Design the shaft that takes a servo's torque from its last pinion to the horn: 73.5 N m at stall, with 735 N sideways at the horn. Heights are from the upper face of the lower bearing. Both bearings are 12 x 32 x 10, the upper one from z = 43.3, and it is fitted over the shaft's top end. The pinion has 15 teeth of module 0.9 with a shift of +0.35; it stands 26.1 mm away, with teeth from z = 10.5 to 29.5. Above it a larger gear leaves a radius of 9.7 mm, and the case leaves 20.3 mm. A 12 mm lip seal rubs at z = 54.4. The horn has 25 serrations for 11.8 mm, sits between z = 58.6 and 68, and is held by an M5 screw. The lower end, at z = -10.5, takes a sensor magnet's holder on a 6 mm stem. Outdoor use; 1,000 a year.

Gear, journals and spline are one piece, so no joint has to carry 73.5 N m. The 16MnCr5 is turned, hobbed, carburised, quenched, ground and nickel plated.

The centres call for 58 teeth in all, so the gear has 43. Its shift of -0.35 balances the pinion's, and the face is 18 mm. The shoulders of 16 mm pass the larger gear with 1.7 mm to spare.

Everything above the upper journal is thinner than its 12.01 mm, so the bearing passes over. The hob for the spline needs a run-out; it gets a smooth waist of 10.55 mm, nearly as thick as the spline's 10.6 mm core. Shear there is 16T/πd³ = 319 MPa at stall, against 370 MPa or more at yield. The full-width part of the screw hole stops above the waist.

Loaded corners have 0.5 mm radii. Only the lower journal, which carries no torque, has an undercut. The 6 mm hole for the holder runs on to 32 mm to save mass.

The part in FreeCAD (millimetres):

```python
"""Output shaft. The solid's z = 0 is its lower end, 10.5 below the upper face of the lower bearing.

The heights in the constants count from the case's bottom, 51.5 below that face (DECK_Z).
"""

import math

import FreeCAD as App
import Part
from FreeCAD import Vector


class Gear:
    def __init__(self, module, teeth, shift, backlash):
        self.module = module
        self.teeth = teeth
        self.shift = shift
        self.backlash = backlash


CASE_H = 109.4
PRESSURE_ANGLE = 20
WHEEL_4 = Gear(0.9, 43, -0.35, 0.04)
FACE_1 = 3.5
FACE_2 = 5
FACE_4 = 18
GEAR_GAP = 0.5
SHIM_T = 0.5
LEAD_IN = 0.3


def tip_d(gear):
    return gear.module * (gear.teeth + 2 + 2 * gear.shift)


def root_d(gear):
    return gear.module * (gear.teeth - 2.5 + 2 * gear.shift)


DECK_Z = 51.5
CEILING_Z = 95
WHEEL_1_Z = DECK_Z + SHIM_T
WHEEL_2_Z = WHEEL_1_Z + FACE_1 + GEAR_GAP
MIDDLE_SHIM_Z = WHEEL_2_Z + FACE_2 + GEAR_GAP
PINION_4_Z = MIDDLE_SHIM_Z + SHIM_T
WHEEL_4_Z = PINION_4_Z + GEAR_GAP
HUB_TOP = WHEEL_4_Z + FACE_4
ROOT_R = 0.5  # at the foot of a hardened hub or journal
SPLINE_D, SPLINE_FOOT, SPLINE_TOP, SPLINE_CHAMFER = 11.8, CASE_H + 0.7, CASE_H + 10, 0.7  # 25T servo spline
SPLINE = Gear(0.4, 25, 2, 0)  # so large a shift leaves shallow V-shaped serrations
WAIST_D, WAIST_R, WAIST_Z = 10.55, 6, SPLINE_FOOT - ROOT_R  # the hob runs out in a smooth, solid waist, as thick as the spline's core, where a shaper would leave a collar
HORN_THREAD, HORN_THREAD_L, HORN_DRILL, HORN_DRILL_L = 5, 7, 4.2, 9  # M5 for the horn's screw
BEARING_BORE = 12
BEARING_W = 10
BEARING_PRESS = 0.01
BEARING_FLOAT = 0.2
UPPER_BEARING_Z = CEILING_Z - BEARING_FLOAT
SHOULDER_D, UNDERCUT_W, UNDERCUT_D = 16, 1.1, 11.5  # only the lower journal, which carries no torque, is undercut
SHAFT_Z = DECK_Z - BEARING_W - 0.5
SHAFT_HOLE_D = 12.3
SEAL_LAND_D = 11.95
STEM_D = 6
STEM_HOLE_L = 32
ORIGIN, AXIS = Vector(0, 0, 0), Vector(0, 0, 1)


def flank(gear, radii):
    """(radius, angle from the tooth's middle) along an involute flank; radial under the base circle."""
    pitch_r, alpha = gear.module * gear.teeth / 2, math.radians(PRESSURE_ANGLE)
    thickness = gear.module * (math.pi / 2 + 2 * gear.shift * math.tan(alpha)) - gear.backlash
    rolls = [math.acos(min(1, pitch_r * math.cos(alpha) / r)) for r in radii]
    return [(r, thickness / 2 / pitch_r + math.tan(alpha) - alpha - math.tan(a) + a) for r, a in zip(radii, rolls)]


def polar(r, angle):
    return Vector(r * math.cos(angle), r * math.sin(angle), 0)


def spline(points):
    curve = Part.BSplineCurve()
    curve.interpolate(points)
    return curve.toShape()


def tooth_gap(gear):
    """The gap beside a tooth on +x"""
    root, tip, pitch = root_d(gear) / 2, tip_d(gear) / 2, 2 * math.pi / gear.teeth
    start = max(root, gear.module * gear.teeth / 2 * math.cos(math.radians(PRESSURE_ANGLE)))
    side = flank(gear, [start + (tip + 0.05 - start) * (k / 5) ** 1.5 for k in range(6)])
    foot, head = side[0][1], side[-1][1]
    edges = [spline([polar(r, a) for r, a in side])]
    edges += Part.makePolygon([polar(tip + 0.05, head), polar(tip + gear.module, pitch / 2), polar(tip + 0.05, pitch - head)]).Edges
    edges.append(spline([polar(r, pitch - a) for r, a in side]))
    if start > root:
        edges.append(Part.LineSegment(polar(start, pitch - foot), polar(root, pitch - foot)).toShape())
    edges.append(Part.Arc(polar(root, pitch - foot), polar(root, pitch / 2), polar(root, foot)).toShape())
    if start > root:
        edges.append(Part.LineSegment(polar(root, foot), polar(start, foot)).toShape())
    return Part.Face(Part.Wire(edges))


def tooth_gaps(gear, z, length):
    """All the gaps of a gear, as solids from height z up."""
    gap = tooth_gap(gear).extrude(Vector(0, 0, length)).translated(Vector(0, 0, z))
    return [gap.rotated(ORIGIN, AXIS, 360 * k / gear.teeth) for k in range(gear.teeth)]


def half(d, z):
    """A point of a half section; on -x, where both gears have a gap, so that the seam splits no tooth."""
    return Vector(-d / 2, 0, z)


def waist_end(d):
    """The height at which the output shaft's waist has widened to d."""
    return WAIST_Z - math.sqrt(WAIST_R ** 2 - (WAIST_R - (d - WAIST_D) / 2) ** 2)


def waist():
    """What is turned away under the spline; heights above the case's bottom."""
    middle_d, foot_d = (SHAFT_HOLE_D + WAIST_D) / 2, WAIST_D + 2 * ROOT_R
    bend = ROOT_R * math.sqrt(0.5)
    rim_end, floor = half(SHAFT_HOLE_D, waist_end(SHAFT_HOLE_D)), half(WAIST_D, WAIST_Z)
    foot = half(foot_d, SPLINE_FOOT)
    edges = [
        Part.Arc(rim_end, half(middle_d, waist_end(middle_d)), floor).toShape(),
        Part.Arc(floor, half(foot_d - 2 * bend, WAIST_Z + bend), foot).toShape(),
    ]
    edges += Part.makePolygon([foot, half(SHAFT_HOLE_D, SPLINE_FOOT), rim_end]).Edges
    return Part.Face(Part.Wire(edges)).revolve(ORIGIN, AXIS, 360)


def turned(profile, roots=()):
    """A round piece from its half section, as (diameter, z); roots: the corners that are rounded."""
    points = [half(d, z) for d, z in profile]
    piece = Part.Face(Part.makePolygon(points + points[:1])).revolve(ORIGIN, AXIS, 360)
    if roots:
        circles = [e for e in piece.Edges if isinstance(e.Curve, Part.Circle)]
        corners = [e for e in circles
                   if any(abs(e.Curve.Radius - d / 2) < 1e-4 and abs(e.Curve.Center.z - z) < 1e-4 for d, z in roots)]
        piece = piece.makeFillet(ROOT_R, corners)
    return piece


def rim_profile(d, z0, z1, lead=LEAD_IN):
    """An outside diameter with both edges broken, from the bottom up."""
    return [(d - 2 * lead, z0), (d, z0 + lead), (d, z1 - lead), (d - 2 * lead, z1)]


def seat(d, depth, lead=LEAD_IN):
    """A flat-bottomed bore with a lead-in, sunk from z = 0."""
    return turned([(0, 0), (d + 2 * lead, 0), (d, -lead), (d, -depth), (0, -depth)])


def drilled(d, depth, lead=LEAD_IN):
    """A blind hole of that full depth with a lead-in and the drill's point, sunk from z = 0."""
    return turned([(0, 0), (d + 2 * lead, 0), (d, -lead), (d, -depth), (0, -depth - d / 2 / math.tan(math.radians(59)))])


def tapped(thread, thread_l, drill, drill_l):
    return seat(thread, thread_l).fuse(drilled(drill, drill_l))


def output_shaft_profile():
    """From the lower end up; heights above the case's bottom."""
    journal, land = BEARING_BORE + BEARING_PRESS, UPPER_BEARING_Z + BEARING_W
    return [(journal - 2 * LEAD_IN, SHAFT_Z), (journal, SHAFT_Z + LEAD_IN), (journal, DECK_Z - UNDERCUT_W), (UNDERCUT_D, DECK_Z - UNDERCUT_W), (UNDERCUT_D, DECK_Z),
            (SHOULDER_D, DECK_Z), (SHOULDER_D, WHEEL_4_Z), *rim_profile(tip_d(WHEEL_4), WHEEL_4_Z, HUB_TOP), (SHOULDER_D, HUB_TOP), (SHOULDER_D, UPPER_BEARING_Z),
            (journal, UPPER_BEARING_Z), (journal, land), (SEAL_LAND_D, land + LEAD_IN), (SEAL_LAND_D, WAIST_Z), (SPLINE_D, WAIST_Z),
            (SPLINE_D, SPLINE_TOP - SPLINE_CHAMFER), (SPLINE_D - 2 * SPLINE_CHAMFER, SPLINE_TOP)]


def output_shaft_roots():
    return [(d, z - SHAFT_Z) for d, z in ((SHOULDER_D, WHEEL_4_Z), (SHOULDER_D, HUB_TOP), (BEARING_BORE + BEARING_PRESS, UPPER_BEARING_Z))]


shaft = turned([(d, z - SHAFT_Z) for d, z in [(0, SHAFT_Z), *output_shaft_profile(), (0, SPLINE_TOP)]], output_shaft_roots())
shaft = shaft.cut(tooth_gaps(WHEEL_4, WHEEL_4_Z - SHAFT_Z, FACE_4))  # output gear
shaft = shaft.cut(waist().translated(Vector(0, 0, -SHAFT_Z)))
shaft = shaft.cut(tooth_gaps(SPLINE, WAIST_Z - SHAFT_Z, SPLINE_TOP - WAIST_Z))
horn_hole = tapped(HORN_THREAD, HORN_THREAD_L, HORN_DRILL, HORN_DRILL_L)
shaft = shaft.cut(horn_hole.translated(Vector(0, 0, SPLINE_TOP - SHAFT_Z)))
stem_hole = drilled(STEM_D, STEM_HOLE_L)  # takes the magnet holder's stem
shaft = shaft.cut(stem_hole.rotated(ORIGIN, Vector(1, 0, 0), 180))

result = shaft
Part.show(result)
```
